Inside the knee of our boring machine a gear case turns the lifting screw. The case pushes upward against this part, which passes the load into the housing round it.

Datum: the screw's upright axis and the case's flat top. The case's top spans 72 mm to the left, 36 mm to the right and 35 mm to front and rear, with square corners. Four M8 screws come up through it, 63 mm left and 26 mm right, 26 mm before and behind the axis, and reach 14 mm above it. The lifting screw's end and its lock nut, 21 mm across, stand up to 5 mm above the case's top.

The housing is 332 mm wide inside, centred on the axis. Its front wall is 39 mm before the axis, with 12 mm radii in the corners, and its back plate 67 mm behind.

Load: 340 kg x 9.81 = 3.3 kN upward. The lifting screw must end up parallel to the knee's ways, although the housing is a weldment and will have distorted. 150 a year.

The part is a plate that fills the housing, so that all four sides can share the 3.3 kN. It is S235, 15 mm thick, laser-cut to 332 x 106 mm with 12 mm front corners, and welded in.

Welding leaves it slightly tilted, and the screw would bind in its nut. A seat 2 mm deep is therefore milled into the underside afterwards, true to the ways. The seat is 72 mm wide for the 70 mm case. It runs 18 mm past the case at both ends, because the cutter leaves 18 mm radii there and the case's corners are square.

A 32 mm hole lets the lifting screw's end and lock nut through. The four M8 threads are cut in the same set-up and have 13 mm of plate.

Taken as a strip only as wide as the case and resting on front and back alone, the plate sees 3,300 x 39 x 67 / 106 = 81 N m. Through the hole, (108 - 32) x 13² / 6 = 2,140 mm³, which gives 38 N/mm².

The part in OpenSCAD (millimetres):

```openscad
// Knee shelf. x runs to the right and y to the rear from the lifting screw's axis;
// z runs up from the plate's underside, which lies 2 mm below the case's top.

$fn = 96;

eps = 0.01;

function about(middle, width) = [middle - width / 2, middle + width / 2];

WALL = 6;
SCREW_Y = -155;
CASE_X = [-72, 36];
CASE_DEPTH = 70;
CASE_BOLTS = [for (x = [-63, 26], y = about(0, 52)) [x, y]];
// the gear case's seat under the knee's shelf: its depth and corner radius
CASE_SEAT = 2;
CASE_SEAT_CORNER = 18;
CASE_SEAT_X = [CASE_X[0] - CASE_SEAT_CORNER, CASE_X[1] + CASE_SEAT_CORNER];
CASE_SEAT_Y = about(0, CASE_DEPTH + 2);
WAY_Y = [-68, -40];
SADDLE_Y = WAY_Y[0] - 20;
BOX_HALF = 172;
BOX_FRONT = -200;
BOX_BEND = 12;

THICKNESS = 15;

half = BOX_HALF - WALL;
front = BOX_FRONT + WALL - SCREW_Y;
back = SADDLE_Y - SCREW_Y;

module drill(d, points) {
    for (p = points)
        translate([p[0], p[1], -eps])
            cylinder(d = d, h = THICKNESS + 2 * eps);
}

module oblong(u, v, radius) {
    translate([u[0], v[0]])
        offset(r = radius)
            translate([radius, radius])
                square([u[1] - u[0] - 2 * radius, v[1] - v[0] - 2 * radius]);
}

// Square corners at the back, rounded ones at the front
module shelf_outline() {
    hull() {
        translate([-half, front + BOX_BEND])
            square([2 * half, back - front - BOX_BEND]);
        for (side = [-1, 1])
            translate([side * (half - BOX_BEND), front + BOX_BEND])
                circle(BOX_BEND);
    }
}

difference() {
    linear_extrude(THICKNESS)
        shelf_outline();

    translate([0, 0, -eps])
        linear_extrude(CASE_SEAT + eps)
            oblong(CASE_SEAT_X, CASE_SEAT_Y, CASE_SEAT_CORNER);

    drill(32, [[0, 0]]);
    drill(8, CASE_BOLTS);
}
```
